Six of these pads carry a tool disc axially as it turns on its frame. Each is held on the disc's flat back by one M6 screw, at 125 mm radius, and slides on a greased, machined iron ring that reaches from 112 to 138 mm radius. The gap between disc and ring is 6 mm.

Tools overhang the disc at the front. In the worst case one pad takes about 1,000 N, at up to 85 mm/s, in short moves. The pad must be able to lose 0.5 mm before anything hard touches the ring. The screw has to go in from the sliding side. Quantity: 2,400 a year.

Acetal slides well on greased iron and spares the ring, which is the dearer piece to replace. The pad is a plain disc turned from bar, 25 mm across, so it stays within the 26 mm track, and 6 mm thick to fill the gap.

The screw is a countersunk M6. Its head is 13.44 mm across, and I open the countersink to 16.44 mm at the face, so the head lies 1.5 mm deep. That is three times the wear that is asked. The pads must still be changed before they lose 0.5 mm: the disc moves back as they wear, and the Geneva wheel on its back stands only 0.5 mm from its driver. About 1.1 mm of straight hole remains under the cone.

Inside the 0.5 mm edge chamfer, the face keeps about 240 mm². At 1,000 N that is 4.2 MPa, which is acceptable for greased, intermittent sliding. The chamfers also keep a sharp rim from scraping the grease away.

The model, in CadQuery:

```python
"""Wear pad."""

import cadquery as cq

WEAR_T = 6
WEAR_DEPTH = 1.5
WEAR_SINK = 13.44 + 2 * WEAR_DEPTH  # an ISO 10642 M6 head lies that deep under the face
PAD_D = 25

pad = (
    cq.Workplane("XY")
    .circle(PAD_D / 2)
    .extrude(WEAR_T)
    .faces("<Z or >Z")
    .edges()
    .chamfer(0.5)
    .faces(">Z")
    .workplane()
    .cskHole(6.6, WEAR_SINK, 90)
)

result = pad
```
